- Keeps a toy airplane's slide-in tailplane from creeping out backwards. Tape holds it as well; this part takes 1 N rearwards.
- Tailplane: foam (EPP, 35 g/l), 3 mm thick, front edge rounded. It slides in from behind, over this part, and has a notch in its underside 5.8 wide, 2.6 long and 1 deep.
- Body: the part sits in the foam keel below. At 1.9 behind the notch's front edge, the keel's outer face is 7.15 below the tailplane's underside and slopes up towards the tail at 9 degrees; lengthwise it is hollow by about 0.35 over 17 mm. Its flat strip is 7.8 wide.
- The keel is split down the middle, and both halves close on the part from the sides and are glued to it.
- Wet grass brushes the keel at take-off and landing.
- 100,000 a year, fitted by hand.

The part needs a foot in the keel and a tooth at the tailplane, 7 mm apart. The foot is a plate of 6 × 17 mm, 1.1 thick, which fits the flat strip. A web 10 long and 2.5 high stands on it and keys into both foam halves. Only the glue keeps the part from dropping out below, so it must stand the wet.

From the plate a pawl 5 wide rises through the keel and stands 0.8 into the 1 mm notch, 0.7 at the front edge that catches. Its rear top edge is bevelled by 0.7, so the tailplane's rounded front rides over it, while its front face is plain and holds. The foam gives way as it passes, so the pawl itself need not be springy.

It is 1.2 thick at the foot. The notch presses on it about 4.4 mm above the web, and 1 N bends it to roughly 4 MPa, easy for ABS. The foam is the weaker side: 1 N on 3.5 mm² of notch is 0.29 MPa, and EPP of 35 g/l is squeezed by a quarter at about 0.2 MPa already. So the notch will dent; whether it still holds 1 N is to be tested before the mould is cut. Plate, web and pawl all draw in one direction from a simple injection mould.

The model, in FreeCAD:

```python
"""Tail retainer. Its origin is the middle of the plate's outer face, 0.3 below the hollow keel's face there, so that the plate's ends lie about flush.
+y is forward and +z runs square to the keel, up into the body: in the airplane the pawl leans 9 degrees forward.
FUSELAGE, TAIL_Y, TAIL_Z and RETAINER_Y count from the airplane's own origin."""

import math
import FreeCAD as App
import Part
from FreeCAD import Vector

DRAFT = 1
DEEP_DRAFT = 0.6
WALL, ROOT_R = 1.1, 0.25  # ABS fittings
FUSELAGE = [
    (50, 3, -20.5, -28, -24, 0.6, 0.6, 0),
    (49.5, 5.2, -17.3, -31.5, -24, 1.2, 1.2, 0),
    (48.5, 7.4, -15, -34.5, -23, 2.2, 2, 0),
    (46.5, 9.6, -13.2, -38.2, -21.5, 4, 4, 0),
    (44, 10.7, -12.5, -40.3, -20.5, 5.2, 5.5, 0.3),
    (39, 11.6, -12, -41.7, -19.5, 6, 7.2, 1),
    (28, 13, -11.3, -42, -18.5, 7, 7.8, 2.5),
    (17, 14.1, -10.5, -42, -17.5, 7.5, 8, 4),
    (14.5, 14.3, -10.2, -42, -17, 7, 8, 4),
    (11, 14.7, -6.5, -42, -16.5, 6, 8, 4),
    (6, 15.3, -0.5, -42, -16, 6, 8.5, 4),
    (2, 15.7, 3.5, -42, -15, 8, 8.5, 3.5),
    (-4, 16, 6, -42, -14, 11, 8.5, 2.5),
    (-20, 16.3, 6, -42, -12, 12, 8.5, 0),
    (-48, 15.2, 3, -42, -7, 12, 8.5, 0),
    (-61, 14.4, 1.8, -40.6, -3.5, 12, 8, 0),
    (-98, 12.3, -0.2, -33, -4, 10.5, 6, 0),
    (-140, 9.2, -2.4, -23.5, -5.5, 7.7, 4.5, 0),
    (-161, 7.6, -3.5, -19.5, -6.5, 6.2, 3.8, 0),
    (-202, 5.4, -5.5, -17, -8, 4.2, 2.8, 0),
]
TAIL_Y = -178
TAIL_Z = -13
TAIL_TILT = 0  # degrees between the tailplane and the airplane's y axis
RETAINER_Y, RETAINER, RETAINER_TILT = -156, (6, 17), 9
RETAINER_WEB = (10, 2.5)
PAWL_WIDE = 5
PAWL_GRIP = 0.8


def tan(degrees):
    return math.tan(math.radians(degrees))


def between(rows, at):
    """The row at a station, on curves through the given rows that never overshoot them."""
    rows = sorted(rows)
    rates = [[(v - u) / (b[0] - a[0]) for u, v in zip(a, b)] for a, b in zip(rows, rows[1:])]
    slopes = [rates[0], *([2 * p * q / (p + q) if p * q > 0 else 0 for p, q in zip(a, b)] for a, b in zip(rates, rates[1:])), rates[-1]]
    k = max([0] + [i for i in range(len(rows) - 1) if rows[i][0] <= at])
    h = rows[k + 1][0] - rows[k][0]
    t = (at - rows[k][0]) / h
    return [(1 + 2 * t) * (1 - t) ** 2 * a + t * (1 - t) ** 2 * h * p + t * t * (3 - 2 * t) * b + t * t * (t - 1) * h * q for a, b, p, q in zip(rows[k], rows[k + 1], slopes[k], slopes[k + 1])]


def oblong(z, wide, long, radius=0):
    """A rectangle about the z axis, with round corners."""
    x, y = wide / 2, long / 2
    if not radius:
        return Part.makePolygon([Vector(-x, -y, z), Vector(x, -y, z), Vector(x, y, z), Vector(-x, y, z), Vector(-x, -y, z)])
    u, v = x - radius, y - radius
    sides = [
        (Vector(-u, -y, z), Vector(u, -y, z)),
        (Vector(x, -v, z), Vector(x, v, z)),
        (Vector(u, y, z), Vector(-u, y, z)),
        (Vector(-x, v, z), Vector(-x, -v, z)),
    ]
    centres = [Vector(u, -v, z), Vector(u, v, z), Vector(-u, v, z), Vector(-u, -v, z)]
    edges = []
    for i, (side, centre) in enumerate(zip(sides, centres)):
        edges.append(Part.LineSegment(*side).toShape())
        edges.append(Part.makeCircle(radius, centre, Vector(0, 0, 1), 270 if i == 0 else 90 * (i - 1), 360 if i == 0 else 90 * i))
    return Part.Wire(edges)


def drafted(z, wide, long, high, draft, radius=0):
    """A block that stands on z and narrows upward."""
    inset = high * tan(draft)
    top = oblong(z + high, wide - 2 * inset, long - 2 * inset, radius - inset if radius else 0)
    return Part.makeLoft([oblong(z, wide, long, radius), top], True, True)


def roots(shape, z):
    """The inside corners where the web and the pawl stand on the plate."""
    return [
        e for e in shape.Edges
        if abs(e.CenterOfMass.z - z) < 0.001
        and abs(e.CenterOfMass.x) < PAWL_WIDE / 2 + 0.1
        and abs(e.CenterOfMass.y) < RETAINER_WEB[0] / 2 + 0.1
    ]


def tail_rise(y):
    return (y - TAIL_Y) * tan(TAIL_TILT)


RETAINER_Z = between(FUSELAGE, RETAINER_Y)[3] - 0.3
PAWL_HIGH = (TAIL_Z + tail_rise(RETAINER_Y) + PAWL_GRIP - RETAINER_Z) / math.cos(math.radians(RETAINER_TILT))

plate = drafted(0, RETAINER[0], RETAINER[1], WALL, DRAFT, 0.8)
web = drafted(WALL, WALL, RETAINER_WEB[0], RETAINER_WEB[1], DEEP_DRAFT, 0.3)
# The pawl passes through the keel; the tailplane's rounded edge rides up its bevel
pawl = drafted(WALL, PAWL_WIDE, WALL + 0.1, PAWL_HIGH - WALL, DEEP_DRAFT)
retainer = plate.multiFuse([web, pawl]).removeSplitter()
bevel = [e for e in retainer.Edges if e.CenterOfMass.z > PAWL_HIGH - 0.001 and e.CenterOfMass.y < -0.1]
retainer = retainer.makeChamfer(PAWL_GRIP - 0.1, bevel)
retainer = retainer.makeFillet(ROOT_R, roots(retainer, WALL))

result = retainer
Part.show(result)
```
